This is the backbone of a placing head that travels in X along a gantry beam. Heights are in mm from the lower guide rail, X from the head's middle.

Rear, all in one plane:
- carriages with M4 threads at 26 x 26: X ±60 at height 0, X 0 at 120
- motor coil, M5 threads at 100 x 50 round height 60; 450 N peak
- read head, X ±12 at 147; cable arm, X -73 and -23 at 195

Front:
- bearing block from -145 to -105, held at X ±26
- motor block from 20 to 120, held at X ±70
- both have a central tongue, 11.97 wide and 2 high, and their bores must line up

Sides:
- cover, held at heights 0 and 180
- buffers with 6.4 mm tips strike at X ±104, height 60, 5 in front of the rear plane, with 3.1 kN

Keep it light. We need 600 a year.

Everything on the head takes its position from this part, so it is one flat plate, 208 x 355 x 10, milled from 6061-T6. Carriages and coil share its rear face, and no shim or step comes between them.

One groove, 12 wide and 2.2 deep, runs down the whole front. Both blocks' tongues sit in it with 0.03 of play, which lines up their bores in X.

The screws of carriages, coil and read head go in from the front and are sunk below the face, since the motor block covers some of them.

Without screw holes the plate couldn't hold anything, and with plain ones the heads of the coil's screws would keep the motor block 5 off it. So it has, from the front, holes of 4.5 sunk 7.5 wide and 4.5 deep for the carriages, 5.5 sunk 9.5 wide and 5.5 deep for the coil, and 3.4 sunk 6 wide and 3.5 deep for the read head; plain holes of 5.5 for the bearing block at heights -137 and -113; and threads M4 for the motor block at 32 and 88, M5 for the cable arm, and M4, 10.2 deep, in the middle of both side edges for the cover.

A thickness of 10 puts the buffers' axis in the middle of the edge and gives their tips a full seat: 3,100/(0.785 x 6.4²) = 96 MPa, well below yield.

Between the blocks a window of 150 x 55 takes out 150 x 55 x 10 x 2.7e-6 = 0.22 kg, and leaves 29 of metal on each side.

CAD program (OpenSCAD, mm):

```openscad
// Head plate. Its threads are drawn at their nominal diameter.
// z counts from the floor: the lower guide rail, height 0 in the brief, is at z = 1140. The front looks to -y.

$fn = 96;

RAIL_TOP = 28;
BEAM_W = 90;
X_RAIL_Y = -BEAM_W / 2;
PLATE_Y = X_RAIL_Y - RAIL_TOP;
HEAD_W = 208;
PLATE_T = 10;
PLATE_Z = [995, 1350];
TONGUE = [12, 2];  // one groove in the plate lines up the tongues of both blocks
BLOCK_Y = PLATE_Y - PLATE_T;
WINDOW_W = 150;
WINDOW_Z = [1050, 1105];

// Holes sunk from the front: their places in x and in z, the hole, and the sink's width and depth.
SUNK = [
    [[-73, -47, 47, 73], [1127, 1153], 4.5, 7.5, 4.5],  // lower carriages
    [[-13, 13], [1247, 1273], 4.5, 7.5, 4.5],  // upper carriage
    [[-50, 50], [1175, 1225], 5.5, 9.5, 5.5],  // motor coil
    [[-12, 12], [1287], 3.4, 6, 3.5]  // read head
];
// Holes and threads that go straight through.
THROUGH = [
    [[-26, 26], [1003, 1027], 5.5],  // bearing block
    [[-70, 70], [1172, 1228], 4],  // motor block, M4
    [[-73, -23], [1335], 5]  // cable arm, M5
];
COVER_Z = [1140, 1320];
COVER_THREAD = [4, 10.2];  // M4 and its depth, in the side edges
eps = 0.01;

// Circles at the places of a row of SUNK or THROUGH.
module holes(row, d) {
    for (x = row[0], z = row[1])
        translate([x, z])
            circle(d = d);
}

// A rounded rectangle centred on x = 0, between two heights.
module rectangle(wide, ends, radius) {
    translate([-wide / 2, ends[0]])
        offset(r = radius)
            offset(delta = -radius)
                square([wide, ends[1] - ends[0]]);
}

difference() {
    translate([0, PLATE_Y, 0])
        rotate([90, 0, 0])
            linear_extrude(PLATE_T)
                difference() {
                    rectangle(HEAD_W, PLATE_Z, 8);
                    rectangle(WINDOW_W, WINDOW_Z, 10);
                    for (row = concat(SUNK, THROUGH))
                        holes(row, row[2]);
                }

    translate([-TONGUE[0] / 2, BLOCK_Y - eps, PLATE_Z[0] - eps])
        cube([TONGUE[0], TONGUE[1] + 0.2 + eps, PLATE_Z[1] - PLATE_Z[0] + 2 * eps]);

    for (row = SUNK)
        translate([0, BLOCK_Y + row[4], 0])
            rotate([90, 0, 0])
                linear_extrude(row[4] + eps)
                    holes(row, row[3]);

    for (side = [-1, 1], z = COVER_Z)
        translate([side * (HEAD_W / 2 + eps), PLATE_Y - PLATE_T / 2, z])
            rotate([0, -90 * side, 0])
                cylinder(d = COVER_THREAD[0], h = COVER_THREAD[1] + eps);
}
```
